- Keeps dust out of a motor's brush opening, under a flat steel cover 1.2 mm thick.
- Cover: 39 x 62 mm, corners of 5 mm radius.
- Datum: the cover's centre. Two M4 screws on one diagonal, at (14, 25.5) and (-14, -25.5) mm.
- Opening below: 30 x 53 mm, with a land 11 mm square kept at each screw. It must stay clear for brush changes.
- Clamped thickness: about 0.85 mm.
- Warm motor casing, some oil on the fitter's hands; reused after each brush change.
- Two openings a motor, 6,000 gaskets a year.

With only two screws under a thin cover, the seal must yield at low pressure and spring back for the next brush change. Nitrile rubber does both and stands a little oil. One millimetre of it, squeezed to 0.85, gives 15% compression. It is cut on a steel-rule die.

The outline follows the cover. The window follows the opening, so the rim is 4.5 mm wide and nothing hangs in the way of the brush. In two corners the rubber widens to 11 mm to take the 4.5 mm screw holes. At least 3.25 mm of rubber remains round each hole, so it does not tear when lifted off.

Inner corners are rounded at 2.5 mm. The screws hold the gasket in place, and no glue is needed.

The model, in OpenSCAD:

```openscad
// Brush gasket.

$fn = 96;

CLEAR_4 = 4.5;
PORT = [39, 62];
PORT_WALL = 4.5;
LID_R = 5;
LID_INSET = 5.5;
RUBBER_T = 1;
WINDOW_R = 2.5;
eps = 0.01;

size = PORT;
thickness = RUBBER_T;
rim = PORT_WALL;

module lid_screws(size) {
    for (s = [-1, 1])
        translate([s * (size[0] / 2 - LID_INSET), s * (size[1] / 2 - LID_INSET)])
            children();
}

// The opening under a lid, with a boss left in two corners.
module port_window(size, wall) {
    // rounds the outer and the inner corners alike
    offset(r = -WINDOW_R) offset(r = 2 * WINDOW_R) offset(delta = -WINDOW_R)
        difference() {
            square([size[0] - 2 * wall, size[1] - 2 * wall], center = true);
            for (s = [-1, 1])
                translate([s * size[0] / 2, s * size[1] / 2])
                    square(4 * LID_INSET, center = true);
        }
}

difference() {
    linear_extrude(thickness)
        offset(r = LID_R)
            square([size[0] - 2 * LID_R, size[1] - 2 * LID_R], center = true);

    translate([0, 0, -eps])
        linear_extrude(thickness + 2 * eps) {
            lid_screws(size) circle(d = CLEAR_4);
            port_window(size, rim);
        }
}
```
